Please design the outer half of a wedge clamp that locks a hollow shaft to a machine's shaft. It drops into a 55 mm counterbore, onto a shoulder that is open to 50 mm in the middle; take that shoulder as height 0.

Its partner is a slit bush with a cone of 5° to the axis, 35.5 mm in diameter at height 16 and narrowing downward to height 1. The bush's flange starts at height 16. Six M6 screws come down through it on a 44 mm circle, at 30°, 90° and so on, and end at height 3. Three more screws, at 60°, 180° and 300°, push down on your part to free the clamp.

The screws pull with about 8 kN each. The joint must hold 197 N m, reversing, and come apart after years. Quantity: 2,000 a year.

The part must grow outward into its counterbore when the cone is drawn in, and take the screws' threads. It is turned from 42CrMo4, because the threads are highly loaded and only 1.5 mm of metal stands between them and the wide end of the taper.

The taper matches the bush at 5°, from 32.7 mm in the bottom face to 35.0 mm in the top. A single 1.6 mm slit lets the ring open. It lies at 0°, midway between two screws, so it cuts no thread.

The ring is 13 mm high. That leaves 3 mm under the bush's flange for drawing in, and gives each screw 10 mm of thread. The top face is left plain at 60°, 180° and 300°, where the forcing screws need solid metal to push on.

The model, in CadQuery:

```python
"""Clamp ring. The solid stands on the shoulder at z = 0; CLAMP_Z and BUSH_Z count from a plane 66 mm below it."""

import math
import cadquery as cq

EDGE = 0.5  # lead-in chamfer
CLAMP_D = 55
CLAMP_Z = 66
CLAMP_RING = 13
BUSH_Z = (82, 89)
BUSH_CONE_D = 35.5
BUSH_TAPER = 5
BUSH_PCD = 44
BUSH_M = 6
SLIT = 1.6
BUSH_SCREWS = [30 + 60 * k for k in range(6)]


def lean(height, angle):
    return height * math.tan(math.radians(angle))


def taper_radius(z):
    return BUSH_CONE_D / 2 - lean(BUSH_Z[0] - z, BUSH_TAPER)


CLAMP_RING_SECTION = [
    (taper_radius(CLAMP_Z), 0),
    (CLAMP_D / 2 - EDGE, 0),
    (CLAMP_D / 2, EDGE),
    (CLAMP_D / 2, CLAMP_RING - EDGE),
    (CLAMP_D / 2 - EDGE, CLAMP_RING),
    (taper_radius(CLAMP_Z + CLAMP_RING), CLAMP_RING),
]

ring = (
    cq.Workplane("XZ")
    .polyline(CLAMP_RING_SECTION)
    .close()
    .revolve(360, (0, 0, 0), (0, 1, 0))
    .faces(">Z")
    .workplane(origin=(0, 0, 0))
    .polarArray(BUSH_PCD / 2, BUSH_SCREWS[0], 360, len(BUSH_SCREWS))
    .hole(BUSH_M)
)
slit = cq.Workplane("XY").box(CLAMP_D, SLIT, CLAMP_RING, centered=(False, True, False))

result = ring.cut(slit)
```
